- Links a servo arm to the control horn of a wing flap on a small drone.
- The two ball centres are 99.5 mm apart with the flap level.
- A bought ball link clips on each ball. Its end is 13 mm from the ball's centre, with an M2 thread 7 mm deep.
- A carbon sleeve with a 2.1 mm bore and a collar with a 2.2 mm bore slide over the rod between the links.
- Push and pull: the servo stalls at 0.2 N·m on an 18.5 mm arm, so 11 N.
- The length must be adjustable at assembly.
- It lies in the open above the wing, in damp grass after landing.
- Two an aircraft, 600 a year.

With M2 links and a 2.1 mm sleeve bore, 2 mm wire is the natural stock. Pushing is the case to check: over 99.5 mm a 2 mm steel rod buckles at about 150 N, against 11 N from a stalled servo. Stainless 304 needs no coating in wet grass.

The link ends stand 73.5 mm apart. I cut the rod to 86 mm, which puts about 6 mm of thread into each link and leaves roughly 1.5 mm in all for shortening. One turn of a link changes the length by 0.4 mm. The thread runs 8 mm from each end, a little more than the link's depth, so the link never jams on the plain wire. Both ends are alike, so it can't go in the wrong way round.

CAD program (build123d, mm):

```python
"""Wing pushrod."""

import math
from build123d import *

SPAN = 710
BOARD = 5  # white foam board of booms, fins, tip plates and elevator
ROOT_X = 70.5  # side of the centre body, inner face of a boom
WING_X = ROOT_X + BOARD
TIP_X = SPAN / 2 - BOARD
CHORD_Z = 35
WING_ROOT = (-2, 172, 188, 11.2, 7)
WING_TIP = (-9, 65, 93, 3.6, 1.5)
EDGE_T = 3.2  # wing at the hinge, and the elevon
HINGE_Z = CHORD_Z + EDGE_T / 2
HINGE_GAP = 0.8
SWEEP = math.degrees(math.atan2(WING_ROOT[1] - WING_TIP[1], TIP_X - WING_X))
STAB = (273, 323, 42, 10)  # leading edge, hinge, top, thickness
TAIL_LEAD_Y = 287
ARM_R = 18.5
ARM_T = 2
SERVO_DEPTH = 11  # shaft below its plate
SQUEEZE = 0.3
WING_SERVO, TAIL_SERVO = (121, 61, 33.5), (5.5, TAIL_LEAD_Y, STAB[2] - SERVO_DEPTH - SQUEEZE)
BALL_OFF = 3.5
LINK_L = 13
LINK_THREAD = 7
ROD_X = WING_SERVO[0] + ARM_T + BALL_OFF
HORN_T = 2.4
WING_HORN, TAIL_HORN = (6, 21), (4, 15)  # ball behind and above the hinge
ROD_D = 2
SIDES = (1, -1)
TAIL_HINGE = Pos(0, STAB[1] + HINGE_GAP / 2, STAB[2])


def hinge_y(x):
    return WING_ROOT[1] - (x - WING_X) * math.tan(math.radians(SWEEP)) + HINGE_GAP / 2 / math.cos(math.radians(SWEEP))


HORN_X = ROD_X - BALL_OFF - HORN_T / 2  # middle of a wing horn's blade
OUT = (1, -1, -1)
SHAFTS = [Vector(WING_SERVO), Vector(-WING_SERVO[0], *WING_SERVO[1:]), Vector(TAIL_SERVO)]
ARM_BALLS = [s + Vector(o * (ARM_T + BALL_OFF), 0, ARM_R) for s, o in zip(SHAFTS, OUT)]
HORN_BALLS = [*[Vector(side * ROD_X, hinge_y(HORN_X) + WING_HORN[0], HINGE_Z + WING_HORN[1]) for side in SIDES],
              Vector(ARM_BALLS[2].X, TAIL_HINGE.position.Y + TAIL_HORN[0], STAB[2] + TAIL_HORN[1])]
ROD_START = LINK_L - LINK_THREAD + 1
ROD_LENGTHS = [round((b - a).length - 2 * ROD_START) for a, b in zip(ARM_BALLS, HORN_BALLS)]
d = ROD_D
bore = 0
length = ROD_LENGTHS[0]

with BuildPart() as part:
    with BuildSketch():
        Circle(d / 2)
        if bore:
            Circle(bore / 2, mode=Mode.SUBTRACT)
    extrude(amount=length)

result = part.part
```
